This part closes the drive base of an indoor robot and carries its batteries. Five a year. Datum: its centre; x left, y back.

- Below: walls with M5 threads at x ±127, y 0 and ±115, and at x ±75, y ±195. The side walls' inner faces are at x ±122.
- Above: four 12 V lead blocks, 22 kg, over x ±91, y ±154. The bay's sides, outer faces at x ±102, are screwed from below (M5) at x ±97, y 0 and ±140. They bring 15 kg more.
- Four chargers at x ±184, y ±62, each on two M3 screws 42 ahead and behind. A hood on two M3 at x ±25, y −211.
- Motor and sensor leads rise at x ±112, y 0 and ±60.
- Room: a shell of inside radius 286 about points 31 ahead of and behind the datum; a scanner from y −230 forward.

Batteries stand on this plate and motor leads pass through it, so I want an insulator: PVC sheet, 6 mm, routed to outline, then drilled and tapped. No tool is needed for five a year.

The batteries and bay sides bend it across the 244 mm between the side walls. The moment is about 10 N m on a strip 322 mm long: 10,000 / (322 × 6² / 6) = 5 MPa, roughly a tenth of what PVC bears. Sag over the years should be watched.

The outline is 430 × 442. A square corner would lie 287 from the shell's centre and touch its wall at 286, so the corners have a radius of 70.

Six cable holes of 18 fit the 20 mm lane between bay side and wall. The sixteen M5 holes are 5.5 clear. Chargers and hood screw straight into ten M3 threads, two diameters deep in this sheet.

CAD program (FreeCAD, mm):

```python
"""Deck."""

import FreeCAD as App
import Part
from FreeCAD import Vector


def corners(wide, high, x=0, y=0):
    """The four corners of a hole pattern."""
    return [(x + i * wide / 2, y + j * high / 2) for i in (-1, 1) for j in (-1, 1)]


def pair(apart, x=0, y=0):
    return [(x - apart / 2, y), (x + apart / 2, y)]


def on(frames, points):
    """A place at each point of each frame."""
    return [(fx + x, fy + y) for fx, fy in frames for x, y in points]


CLEAR = {3: 3.4, 4: 4.5, 5: 5.5, 6: 6.6}  # ISO 273 medium
GROOVE_BACK = -262
DECK_T = 6
DECK_SIZE = (430, 442)
DECK_CORNER = 70
MID_Y = -7
PLATE_T, WALL_X, WALL_LONG = 10, 132, 400
WHEELBASE = 320
BELT_PITCH = 5
WHEEL_TEETH = 24
WHEEL_BELT = 320
MOTOR_OFF = (WHEEL_BELT - WHEEL_TEETH * BELT_PITCH) / 2
WALL_SCREWS = (-115, 0, 115)
CROSS_SCREWS = (-75, 75)
CROSS_Y = (WALL_LONG - PLATE_T) / 2
CHASSIS_SCREWS = [(s * (WALL_X - PLATE_T / 2), u) for s in (1, -1) for u in WALL_SCREWS] + [(u, s * CROSS_Y) for s in (-1, 1) for u in CROSS_SCREWS]
SCANNER_Y = GROOVE_BACK
HOOD_SCREWS = pair(50, 0, 44)
BATTERY = (181, 77, 167)
BAY_X = BATTERY[0] / 2 + 1.5
BAY_SCREWS = (-140, 0, 140)
BAY_HOLES = [(s * (BAY_X + PLATE_T / 2), u) for s in (1, -1) for u in BAY_SCREWS]
CHARGERS, CHARGER_SCREWS = corners(368, 124), [(0, -42), (0, 42)]
MOTOR_Y = WHEELBASE / 2 - MOTOR_OFF
DECK_WAY, DECK_WAY_X = 18, BAY_X + 20
DECK_WAYS = [(s * DECK_WAY_X, u) for s in (1, -1) for u in (-MOTOR_Y, 0, MOTOR_Y)]


def holes(points, d):
    return [Part.makeCylinder(d / 2, DECK_T + 2, Vector(x, y, -1)) for x, y in points]


def plate(size, thick, corner=3):
    box = Part.makeBox(size[0], size[1], thick, Vector(-size[0] / 2, -size[1] / 2, 0))
    upright = [e for e in box.Edges if e.BoundBox.ZLength > thick / 2]
    return box.makeFillet(corner, upright)


DECK_TAPS = on(CHARGERS, CHARGER_SCREWS) + on([(0, SCANNER_Y - MID_Y)], HOOD_SCREWS)

deck = plate(DECK_SIZE, DECK_T, DECK_CORNER)
deck = deck.cut(
    holes(CHASSIS_SCREWS + BAY_HOLES, CLEAR[5])
    + holes(DECK_WAYS, DECK_WAY)
    + holes(DECK_TAPS, 3)
)

result = deck
Part.show(result)
```
